Depot staff of a hire firm lift this lid to change a cargo robot's battery. It closes an opening in a 4 mm deck and must lie flush, with no handle standing up. Measured from its centre, the opening is 521.2 x 323.2 mm with corners of about 28 mm radius. Its long edges step out by 7 mm for x from 85 to 117 on each side, and in by 5 mm within x = ±58. Below lies a frame with a 466 x 292 mm hole and M4 threads at (±249, ±118) and (±101, ±158). A foam seal under the edge tends to stick. The battery's top is 13 mm below the lid, which may carry 1,335 N on one spot. Build 200 a year.

Flush with the deck means 4 mm thick. I take 6061-T6 and check the sag over the frame's hole: 0.171 x 1335 x 292² / (69,000 x 4³) = 4.4 mm with the whole load at the centre, so it stays clear of the battery.

The outline is laser-cut 0.6 mm inside the opening all round. Eight countersunk M4 holes hold it down.

With no handle and a sticky seal, it needs a way to start moving. The two holes at (249, ±118) are therefore opened to an M6 thread below their countersinks. The M4 screws still seat there. Once they are out, two M6 screws bear on the frame round its smaller M4 holes and jack that edge up far enough for fingers. A plain laser-cut edge would be sharp under those fingers, so the outline has a 0.3 mm chamfer all round, on top and underneath.

The model, in FreeCAD:

```python
"""Hatch."""

import math

import FreeCAD as App
import Part
from FreeCAD import Vector

CLEAR = {3: 3.4, 4: 4.5, 5: 5.5, 6: 6.6}
SINK = {3: 6.8, 4: 9.1, 5: 11.3, 6: 13.6}
EDGE_BREAK = 0.3  # on cut edges that a hand meets
DECK_T = 4
HATCH_X = 260
HATCH_Y = 161
HATCH_R = 28
HATCH_TAB, HATCH_BAY, HATCH_JOG = (85, 117, 168), (58, 156), 8  # the seam steps round the screws


def both(points):
    """The points and their mirror images to the left."""
    return [(s * x, y) for x, y in points for s in ((1, -1) if x else (1,))]


def fourfold(points):
    """The points mirrored into all four quarters."""
    return [(x, s * y) for x, y in both(points) for s in ((1, -1) if y else (1,))]


HATCH_SCREWS = fourfold([(249, 118), (101, 158)])
JACK_HOLES, JACK_THREAD = HATCH_SCREWS[:2], 6  # two of the hatch's holes are tapped: M6 screws lift it there


def sunk(d, x, y):
    """A clearance hole for a countersunk screw."""
    r, sink_r = CLEAR[d] / 2, SINK[d] / 2
    depth = sink_r - r  # 90 degree countersink
    hole = Part.makeCylinder(r, DECK_T + 2, Vector(x, y, -1))
    return hole.fuse(Part.makeCone(r, sink_r, depth, Vector(x, y, DECK_T - depth)))


def symmetric(points):
    """A right half and its mirror image, as one run of points."""
    return [*points, *((-x, y) for x, y in reversed(points))]


def rounded(points, radii):
    """A closed outline with an arc at each corner."""
    corners = [Vector(x, y, 0) for x, y in points]
    arcs = []
    for i, corner in enumerate(corners):
        back = (corners[i - 1] - corner).normalize()
        ahead = (corners[(i + 1) % len(corners)] - corner).normalize()
        inward = (back + ahead).normalize()
        half = back.getAngle(ahead) / 2
        r = radii[i]
        start = corner + back * (r / math.tan(half))
        middle = corner + inward * (r / math.sin(half) - r)
        end = corner + ahead * (r / math.tan(half))
        arcs.append((start, middle, end))
    edges = []
    for i, (start, middle, end) in enumerate(arcs):
        edges.append(Part.LineSegment(arcs[i - 1][2], start).toShape())
        edges.append(Part.Arc(start, middle, end).toShape())
    return Part.Face(Part.Wire(edges))


def hatch_outline():
    (tab_from, tab_to, tab_y), (bay_to, bay_y) = HATCH_TAB, HATCH_BAY
    seam = [(tab_to + HATCH_JOG, HATCH_Y), (tab_to, tab_y), (tab_from, tab_y), (tab_from - HATCH_JOG, HATCH_Y), (bay_to + HATCH_JOG, HATCH_Y), (bay_to, bay_y)]
    rear = symmetric([(HATCH_X, HATCH_Y), *seam])
    points = [*rear, *((-x, -y) for x, y in rear)]
    return rounded(points, [HATCH_JOG if abs(x) < HATCH_X - 1 else HATCH_R for x, y in points])


hatch = hatch_outline().extrude(Vector(0, 0, DECK_T))
hatch = hatch.makeChamfer(EDGE_BREAK, [e for e in hatch.Edges if e.BoundBox.ZLength < 0.01])  # the outline, top and bottom
for x, y in HATCH_SCREWS:
    hatch = hatch.cut(sunk(4, x, y))
for x, y in JACK_HOLES:
    hatch = hatch.cut(Part.makeCylinder(JACK_THREAD / 2, DECK_T + 2, Vector(x, y, -1)))

result = hatch
Part.show(result)
```
